Two rear wheels a year need a rim that carries a soft silicone tyre and takes its drive from a 12 mm hexagon. The datum is the hexagon's outer face. An M4 stud stands 11.6 mm out from it, for a 9 mm washer and a locknut. The tyre starts 12.5 mm inboard of the datum. Its bore is 44 mm over a length of 30 mm, and it is stretched on; then comes a lip of 41 mm bore that closes over the rim's outer edge. Six keys stand evenly round the bore, each 6 mm wide and 8 mm long, reaching in to 40 mm diameter and starting 19 mm from the tyre's inner edge. The wheel carries about 3 N, takes 0.12 N m of drive and must be quick to change.

With windows through its wall and a hexagonal pocket, this shape would need several set-ups on a mill or a mould with slides. For two pieces, nylon powder printing does it in one go.

The outside is 45.6 mm, which stretches the tyre 3.6%. Six windows through the 1.8 mm wall take the tyre's keys, so it can neither slip nor walk off; the drive puts only 120 / 21 = 5.7 N on all six together. The outer edge is chamfered 0.6 mm to help the tyre on.

A 2.5 mm web with six 8 mm holes joins the rim to a hub 19 mm across. The hub's pocket is 12.3 mm across flats and 4 mm deep, enough to drive by, with a chamfered mouth so that the wheel finds the hexagon. Behind it, 4 mm of solid floor with a 4.2 mm hole takes the nut's clamping, and leaves room on the stud for washer and nut.

The model, in FreeCAD:

```python
"""Rear rim. z runs outward from its inner edge, where the tyre starts too; the datum, the hexagon's outer face, is at z = 12.5."""

import math

import FreeCAD as App
import Part
from FreeCAD import Vector

M4_CLOSE = 4.2
LEAD_IN = 0.3
PRINT_PLAY = 0.3
KEYS, KEY_D, KEY_W, KEY_Z, KEY_L = 6, 40, 6, 19, 8  # blocks in the tyre's bore that sit in windows of the rim
RIM_D, RIM_BORE, RIM_W = 45.6, 42, 30  # the tyre's 44 mm bore is stretched 3.6% over the outside
WEB_Z, WEB_T, WEB_HOLES, WEB_HOLE_D, WEB_HOLE_R = 14, 2.5, 6, 8, 15.5
WEB_TOP = WEB_Z + WEB_T
REAR_HUB_D = 19
REAR_HUB_Z = 8.5
HEX_AF = 12
HEX_DEPTH = 4


def polar(shape, count):
    """Copies of the shape, evenly spaced around the z axis."""
    return [shape.rotated(Vector(0, 0, 0), Vector(0, 0, 1), i * 360 / count) for i in range(count)]


def rim_shell(hub_d, hub_z):
    rim = Part.makeCylinder(RIM_D / 2, RIM_W)
    top_edges = [e for e in rim.Edges if abs(e.CenterOfMass.z - RIM_W) < 0.01]
    rim = rim.makeChamfer(2 * LEAD_IN, top_edges)
    rim = rim.cut(Part.makeCylinder(RIM_BORE / 2, RIM_W))

    key_t = RIM_D - KEY_D
    window = Part.makeBox(key_t, KEY_W, KEY_L, Vector(RIM_BORE / 2 - key_t / 2, -KEY_W / 2, KEY_Z))
    rim = rim.cut(polar(window, KEYS))

    web = Part.makeCylinder(RIM_BORE / 2, WEB_T, Vector(0, 0, WEB_Z))
    web_hole = Part.makeCylinder(WEB_HOLE_D / 2, WEB_T, Vector(WEB_HOLE_R, 0, WEB_Z))
    web = web.cut(polar(web_hole, WEB_HOLES))

    hub = Part.makeCylinder(hub_d / 2, WEB_TOP - hub_z, Vector(0, 0, hub_z))
    return rim.fuse([web, hub]).removeSplitter()


rim = rim_shell(REAR_HUB_D, REAR_HUB_Z)

hex_r = (HEX_AF + PRINT_PLAY) / 2 / math.cos(math.radians(30))
corners = [
    Vector(hex_r * math.cos(math.radians(60 * i)), hex_r * math.sin(math.radians(60 * i)), REAR_HUB_Z)
    for i in range(6)
]
hexagon = Part.Face(Part.makePolygon(corners + [corners[0]]))
rim = rim.cut(hexagon.extrude(Vector(0, 0, HEX_DEPTH)))
rim = rim.cut(Part.makeCylinder(M4_CLOSE / 2, RIM_W))

# the hexagon's mouth has the only straight edges on the hub's inner face
hex_edges = [
    e for e in rim.Edges
    if isinstance(e.Curve, Part.Line) and all(abs(v.Z - REAR_HUB_Z) < 0.01 for v in e.Vertexes)
]
rim = rim.makeChamfer(2 * LEAD_IN, hex_edges)

result = rim
Part.show(result)
```
